Subject: side wall for the tilting head of a positioner, 160 a year.

Datum is the tilt axis; x forward, z toward the table. The head plate is 30 mm thick with its top at z 45, and ends at x 242 in front; your wall stands against its long edge. A pivot block, 210 mm long and 100 high, sits on the axis with its top at z 45 and brings in up to 64 kN.

A gearmotor hangs inside, down to z −128, and needs guarding from knocks and spatter as far back as x −105. A guide for welding leads is held on the inner face at z −102, from x −100 to 70. In front the wall meets a cross plate whose outer face is at x 250.

From the front's lower corner, at x 250, z −122 before rounding, a sheet cover runs back under the head at 17 degrees, bent to a 55 mm radius at the chin. Two M6 screws, 12 and 56 mm behind that bend, hold it to your wall.

The wall has to hold the block, close the head and reach below the motor. I cut it from 12 mm S355 by laser.

A step at the rear takes the pivot block, with its ledge at z −55 and 0.5 mm of room in front. If the whole 64 kN came down on the ledge, it would press with 64,000 / (210 × 12) = 25 MPa.

The top edge stops at z 37, 8 mm below the head plate's top. That leaves a corner for a weld from outside, clear of the gearmotor's seat. Below, the outline runs on an arc of 190 mm about the tilt axis, which is 30 mm lower than the motor at the wall's rear end, then straight at 17 degrees into the 55 mm chin. The lead guide lands on full plate all along.

The cover's M6 holes go into the lower edge, tapped 14 deep, with 3 mm of steel on either side.

The model, in CadQuery:

```python
"""Head side, drawn flat from the tilt axis: X runs forward, Y is the brief's z, and Z runs through the plate."""

from math import acos, atan2, cos, degrees, hypot, radians, sin, sqrt, tan
import cadquery as cq

HEAD_SIDE_T = 12
HEAD_FRONT = 250
HEAD_TOP = 45
HEAD_CHIN, HEAD_CHIN_R, HEAD_BELLY_R = -122, 55, 190
BLOCK_LENGTH = 210
BLOCK_H = 100
WELD_STEP = 8  # front and sides are welded to the head plate from outside, in this step; their inside fillets stop clear of the gear motor
BELLY_SCREWS = (12, 56)
TAP_DEPTH, TAP_DRILL_DEPTH = 14, 18  # blind M6 holes


def polar(r, angle, centre=(0, 0)):
    return (centre[0] + r * cos(radians(angle)), centre[1] + r * sin(radians(angle)))


def bearing(a, b):
    """Direction from a to b, in degrees."""
    return degrees(atan2(b[1] - a[1], b[0] - a[0]))


def apart(a, b):
    return hypot(b[0] - a[0], b[1] - a[1])


def touch(point, centre, r, side):
    """Where a line from the point touches the circle."""
    return polar(r, bearing(centre, point) + side * degrees(acos(r / apart(centre, point))), centre)


BELLY_START = touch((HEAD_FRONT, HEAD_CHIN), (0, 0), HEAD_BELLY_R, -1)
BELLY_SLOPE = bearing(BELLY_START, (HEAD_FRONT, HEAD_CHIN))
CHIN_RUN = HEAD_CHIN_R * tan(radians(90 - BELLY_SLOPE) / 2)
CHIN_CENTRE = (HEAD_FRONT - HEAD_CHIN_R, HEAD_CHIN + CHIN_RUN)
CHIN_END = polar(HEAD_CHIN_R, BELLY_SLOPE - 90, CHIN_CENTRE)
BELLY_HOLES = [polar(-back, BELLY_SLOPE, CHIN_END) for back in BELLY_SCREWS]


def turned(points):
    """A round piece from half its section, as (diameter, z)."""
    return cq.Workplane("XZ").polyline([(d / 2, z) for d, z in points]).close().revolve(360, (0, 0), (0, 1))


def blind_m6():
    """The room of a blind M6 hole, down from z = 0."""
    return turned([(0, 0), (6, 0), (6, -TAP_DEPTH), (5, -TAP_DEPTH), (5, -TAP_DRILL_DEPTH), (0, -TAP_DRILL_DEPTH - 1.5)])


def in_edge(points, outward, t):
    """Places in the edge of a plate, whose Z points out of it."""
    return [cq.Location(cq.Plane(origin=(*p, t / 2), xDir=(0, 0, 1), normal=(*polar(1, outward), 0))) for p in points]


def head_side_outline():
    """The pivot block lies in the step at the rear."""
    step, ledge, top = BLOCK_LENGTH / 2, HEAD_TOP - BLOCK_H, HEAD_TOP - WELD_STEP
    tail = (-step, -sqrt(HEAD_BELLY_R**2 - step**2))
    return (
        cq.Workplane("XY")
        .moveTo(HEAD_FRONT, CHIN_CENTRE[1])
        .lineTo(HEAD_FRONT, top)
        .lineTo(step + 0.5, top)
        .lineTo(step + 0.5, ledge)
        .lineTo(-step, ledge)
        .lineTo(*tail)
        .threePointArc((0, -HEAD_BELLY_R), BELLY_START)
        .lineTo(*CHIN_END)
        .threePointArc(polar(HEAD_CHIN_R, (BELLY_SLOPE - 90) / 2, CHIN_CENTRE), (HEAD_FRONT, CHIN_CENTRE[1]))
        .close()
    )


side = head_side_outline().extrude(HEAD_SIDE_T)
for place in in_edge(BELLY_HOLES, BELLY_SLOPE - 90, HEAD_SIDE_T):
    side = side.cut(cq.Workplane(obj=blind_m6().val().moved(place)))

result = side
```
